- Job: hang one free-running rear wheel of a 470 kg street sweeper from its frame rail.
- Datum: the wheel's axle line, and the rail's vertical inner face.
- Rail: 40 × 40 × 3 steel tube, running fore and aft, its underside 230 mm above the axle line.
- Stub axle: a 30 mm spigot, 9 mm long, behind a 44 mm shoulder. The shoulder seats in the plane of the rail's inner face.
- Wheel: its middle lies 48 mm outboard of that plane, its rim only 4 mm outboard.
- A litter drawer slides past 20 mm inboard of the same plane.
- Load: 3 kN upward at the wheel's middle over a bump, together with 500 N sideways at the tread, 150 mm below the axle.
- Wet, salted roads.
- 400 a year.

Only 24 mm is free between wheel and drawer, so a boxed bracket is out. A flat 12 mm plate against the rail's inner face leaves 8 mm to the drawer.

The wheel bends the plate sideways. At the axle hole the moment is 3000 N × 54 mm + 500 N × 150 mm = 237 N m. The section there is 91 mm wide less the 30 mm hole, which gives 162 MPa. S235 would leave a factor of 1.4 to yield, S355 leaves 2.2.

Toward the rail the side force gains leverage, so the plate widens from 76 mm at its foot to 200 mm at the top. At the rail's underside the stress is down to about 79 MPa.

It laps the rail by 34 mm and stops 6 mm short of its top, which leaves a land for the weld. The 30.3 mm hole centres the axle. The spigot ends 3 mm inside the plate, so it can be welded from behind. The outline is laser-cut, and the plate is painted with the frame.

The model, in FreeCAD:

```python
"""Axle plate. X runs forward and Z up from the floor, with the axle at x = -20, z = 150; y = 0 is the middle of the plate's thickness, 6 mm inboard of the rail's inner face."""

import FreeCAD as App
import Part
from FreeCAD import Vector

TUBE = 40
FRAME_Z = 400
FRAME_TOP = FRAME_Z + TUBE / 2
AXLE_PLATE_T = 12
WHEEL_R = 150
REAR_X = -20

corners = [(REAR_X - 100, FRAME_TOP - 6), (REAR_X - 38, WHEEL_R - 36), (REAR_X + 38, WHEEL_R - 36), (REAR_X + 100, FRAME_TOP - 6)]
points = [Vector(x, -AXLE_PLATE_T / 2, z) for x, z in corners]
plate = Part.Face(Part.makePolygon(points + points[:1])).extrude(Vector(0, AXLE_PLATE_T, 0))

lower_corners = [
    e for e in plate.Edges
    if abs(e.CenterOfMass.z - (WHEEL_R - 36)) < 0.01 and abs(e.Length - AXLE_PLATE_T) < 0.01
]
plate = plate.makeFillet(25, lower_corners)

axle_hole = Part.makeCylinder(30.3 / 2, 2 * AXLE_PLATE_T, Vector(REAR_X, -AXLE_PLATE_T, WHEEL_R), Vector(0, 1, 0))

result = plate.cut(axle_hole)
Part.show(result)
```
